Needed, 6,000 a year: the guide in which a suction cup's stem slides 4 mm. It sits in a 10.4 mm hole of a 1 mm plate and is held by an M10 x 1 nut, 3.5 mm thick, against the plate's lower face, which is z = 0. The stem's shank is 5.94 mm. At rest its 7.6 mm collar ends at z 6.8 and must be stopped at z 2.8, while a lock nut on its tail must be stopped at z -12. A spring, 9.4 mm outside and 8.4 mm inside, stands on the guide at z 3.4. The cup's lip, at z 42, may take a 20 N sideways push and should wander no more than about 0.25 mm.

Both stops are faces of this part, so the lengths turned here set the stroke. The lower end lies at z -12 for the lock nut. A recess 8 mm across, with its floor at z 2.8, takes the collar.

Between them runs about 14.5 mm of reamed 6 mm bore. With 0.06 mm of play the lip moves 0.03 + 40 x 0.06 / 14.5 = 0.2 mm. Greased brass is enough for a hand-light slide, and C360 turns cleanly from 12 mm hexagon bar, whose flats stay as the spanner head. Thread and bore are cut in one chucking, so they run true; nickel plating finishes it.

A 10 mm seat, 0.6 mm deep, keeps the spring centred. Under the head a short 10 mm pilot enters the plate's 10.4 mm hole. The relief groove below it reaches past the plate's lower face, so the nut can tighten on the plate and not on the thread's end.

The part in CadQuery (millimetres):

```python
"""Bush."""

from math import cos, radians, tan
import cadquery as cq

STROKE = 4
PLATE_T = 1
BUSH_D, BUSH_PITCH, BUSH_L = 10, 1, 12  # M10 x 1, and its length below the plate
BUSH_AF, BUSH_HEAD_H = 12, 3
THREAD_DEPTH, THREAD_ROOT = 0.67, 0.15  # only the length of the bush's thread that stands in the open is drawn
BUSH_BORE = 6
BUSH_PILOT, BUSH_RELIEF_D, BUSH_RELIEF_W = 0.5, 8.6, 0.8
BUSH_RECESS_D = 8  # takes the stem's collar at the end of the stroke
NUT_H = 3.5
BUSH_CHAMFER = 0.7
EDGE = 0.3
COLLAR_H = 4.2
SPRING_GAP = 7
SPRING_SEAT_D = 10
SPRING_SEAT_DEPTH = 0.6
OPEN_THREAD_Z = -NUT_H - BUSH_PITCH / 2
BUSH_TOP = PLATE_T + BUSH_HEAD_H
SEAT_Z = BUSH_TOP - SPRING_SEAT_DEPTH
BUSH_RECESS_DEPTH = STROKE - (SPRING_GAP - COLLAR_H)


def profile(points):
    """A closed outline through (u, v)."""
    return cq.Workplane("XZ").polyline(points).close()


def thread_turn(z):
    """One turn of the groove of the bush's thread, from height z."""
    r, root = BUSH_D / 2 + 0.03, BUSH_D / 2 - THREAD_DEPTH
    half = THREAD_ROOT / 2 + (r - root) * tan(radians(30))
    lead = cq.Wire.makeHelix(BUSH_PITCH, BUSH_PITCH, r, center=cq.Vector(0, 0, z))
    return profile(
        [(root, z - THREAD_ROOT / 2), (r, z - half), (r, z + half), (root, z + THREAD_ROOT / 2)]
    ).sweep(cq.Workplane(obj=lead), isFrenet=True)


r, bore, relief, recess, seat = BUSH_D / 2, BUSH_BORE / 2, BUSH_RELIEF_D / 2, BUSH_RECESS_D / 2, SPRING_SEAT_D / 2
relief_top, floor = PLATE_T - BUSH_PILOT, BUSH_TOP - BUSH_RECESS_DEPTH
relief_end = relief_top - BUSH_RELIEF_W

head = (
    cq.Workplane("XY")
    .workplane(offset=PLATE_T)
    .polygon(6, BUSH_AF / cos(radians(30)))
    .extrude(BUSH_HEAD_H)
)
shank = profile(
    [(0, PLATE_T), (r, PLATE_T), (r, relief_top), (relief, relief_top), (relief, relief_end), (r, relief_end),
     (r, BUSH_CHAMFER - BUSH_L), (r - BUSH_CHAMFER, -BUSH_L), (0, -BUSH_L)]
).revolve(360, (0, 0, 0), (0, 1, 0))
hollow = profile(
    [(0, BUSH_TOP), (seat, BUSH_TOP), (seat, SEAT_Z), (recess, SEAT_Z), (recess, floor), (bore + EDGE, floor),
     (bore, floor - EDGE), (bore, -BUSH_L), (0, -BUSH_L)]
).revolve(360, (0, 0, 0), (0, 1, 0))
bush = head.union(shank).cut(hollow)

groove = thread_turn(OPEN_THREAD_Z - BUSH_PITCH)
for k in range(round((BUSH_L + OPEN_THREAD_Z) / BUSH_PITCH) + 1):
    bush = bush.cut(groove.translate((0, 0, -k * BUSH_PITCH)))

result = bush
```
